We need the large half of a servo's first compound gear. A motor pinion with 8 teeth, module 0.3, 20 degrees and shift +0.4 drives it at 6.75 mm, and the stage must reduce 4.625:1.

Zero is the wheel's lower face. A separate pinion comes in from above with a plain 2.025 mm stub and must turn with the wheel; the pair runs on a fixed pin, on the pinion's own bore. The next wheel of the train overlaps this one from 1.0 mm upward, and the parts have 0.2 mm of end play. A turning hub of 4.4 mm diameter stands 8.2 mm from the axis.

Tooth load is 2.3 N at stall, speed up to 4,150 rpm, greased. Yearly need: 50,000.

Eight teeth times 4.625 gives 37, with a shift of -0.4 to keep the standard centre distance. The tip diameter is then 11.46 mm, which passes the neighbouring hub with 0.27 mm to spare.

The height decides the face: 1.0 mm less the end play and a little margin leaves 0.7 mm. At 2.3 N that is enough for brass, which is quick to turn and hob.

A plain disc is all that is needed. The bore is reamed to 2.0 mm, so the 2.025 mm stub is a press fit and needs no key. A 0.1 mm countersink on the upper side leads the stub in. The wheel does not touch the pin itself, so it needs no bearing surface.

The part in build123d (millimetres):

```python
"""First wheel."""

from math import acos, cos, degrees, pi, radians, sin, tan
from typing import NamedTuple
from build123d import *

class Teeth(NamedTuple):
    """Involute teeth; backlash is taken off each tooth's thickness."""

    count: int
    module: float
    shift: float = 0.0
    angle: float = 20
    backlash: float = 0.02

    @property
    def tip(self):
        return self.module * (self.count + 2 + 2 * self.shift)

    @property
    def root(self):
        return self.tip - 4.5 * self.module


WHEEL_1 = Teeth(37, 0.3, -0.4, backlash=0.03)
SMALL_STUB = 2.0
STUB_CHAMFER = 0.1
WHEEL_1_T = 0.7


def polar(radius, angle):
    return radius * cos(angle), radius * sin(angle)


def toothed(teeth, z=0.0):
    """The outline of a gear, with a tooth on +x."""
    alpha = radians(teeth.angle)
    base, tip, root = teeth.module * teeth.count / 2 * cos(alpha), teeth.tip / 2, teeth.root / 2
    thickness = teeth.module * (pi / 2 + 2 * teeth.shift * tan(alpha)) - teeth.backlash
    start, step = max(base, root), 2 * pi / teeth.count

    def half(radius):
        pressure = acos(min(base / radius, 1))
        return thickness / (teeth.module * teeth.count) + tan(alpha) - alpha - tan(pressure) + pressure

    flank = [start + (tip - start) * part for part in (0, 0.12, 0.35, 0.65, 1)]
    with BuildLine() as tooth:
        for side in (-1, 1):
            Spline(*[polar(r, side * half(r)) for r in flank])
            if root < start:
                Line(polar(root, side * half(start)), polar(start, side * half(start)))
        ThreePointArc(polar(tip, -half(tip)), (tip, 0), polar(tip, half(tip)))
        ThreePointArc(polar(root, half(start)), polar(root, step / 2), polar(root, step - half(start)))
    with BuildSketch(Plane.XY.offset(z)) as outline:
        make_face([edge.rotate(Axis.Z, degrees(k * step)) for k in range(teeth.count) for edge in tooth.edges()])
    return outline.sketch


teeth = WHEEL_1
face = WHEEL_1_T
bore = SMALL_STUB

with BuildPart() as wheel:
    extrude(toothed(teeth), face)
    with Locations((0, 0, face)):
        CounterSinkHole(bore / 2, bore / 2 + STUB_CHAMFER, counter_sink_angle=90)

result = wheel.part
```
